A satellite receiver on top of a drone needs a cover that lets its signals through and takes knocks when the aircraft tips over. The cover fills a round opening, 62.6 mm across, in a canopy skin 0.8 mm thick; at the front a notch, 8 mm wide, reaches 2.2 mm further out. Take the skin's flat underside as datum: it is free for 85 mm across, centred on the opening. The receiver is 50 mm across and its top stands 0.7 mm above the datum. The cover is fitted from inside before the canopy goes on, must not come out upward, and lives in sun and dust. The yearly need is 100.

Metal would block the signals, so the choice is a tough plastic. Polycarbonate sheet, 0.75 mm thick, is drawn hot over a single turned tool, which is cheap enough for 100 a year.

The round part is 62 mm across and leaves 0.3 mm all round in the opening. Its skirt, 3 mm high, leans in by 0.3 mm so that it leaves the tool, and a shallow crown rises another 8 mm. That puts the inside about 9.5 mm above the receiver at the middle, so a shallow dent does not reach it.

A flat flange, 72 mm across, is glued under the skin. It gives a bond 4.7 mm wide, and still over 2 mm at the notch, and is too large to pass the opening. The router trims its edge after forming.

CAD program (CadQuery, mm):

```python
"""Dome."""

import math
import cadquery as cq

DOME_D, DOME_RISE, DOME_T, DOME_SKIRT, DOME_FLANGE_D = 62, 8, 0.75, 3, 72


def dome_body(inset, flange_r):
    """The solid under the dome's skin, `inset` below its outside; the flange's top is z = 0."""
    foot, shoulder = DOME_D / 2 - inset, DOME_D / 2 - inset - 0.3
    top = DOME_SKIRT + DOME_RISE - inset
    radius = (shoulder ** 2 + DOME_RISE ** 2) / (2 * DOME_RISE)
    half_angle = math.asin(shoulder / radius) / 2
    arc_mid = (radius * math.sin(half_angle), top - radius + radius * math.cos(half_angle))
    return (
        cq.Workplane("XZ")
        .moveTo(0, -DOME_T - 8)
        .lineTo(flange_r, -DOME_T - 8)
        .lineTo(flange_r, -inset)
        .lineTo(foot, -inset)
        .lineTo(shoulder, top - DOME_RISE)
        .threePointArc(arc_mid, (0, top))
        .close()
        .revolve(360, (0, 0, 0), (0, 1, 0))
        # the shoulder's circle, by its centre
        .edges(cq.selectors.NearestToPointSelector((0, 0, top - DOME_RISE)))
        .fillet(3 - inset)
    )


outside, inside = dome_body(0, DOME_FLANGE_D / 2), dome_body(DOME_T, DOME_FLANGE_D / 2 + 1)

result = outside.cut(inside)
```
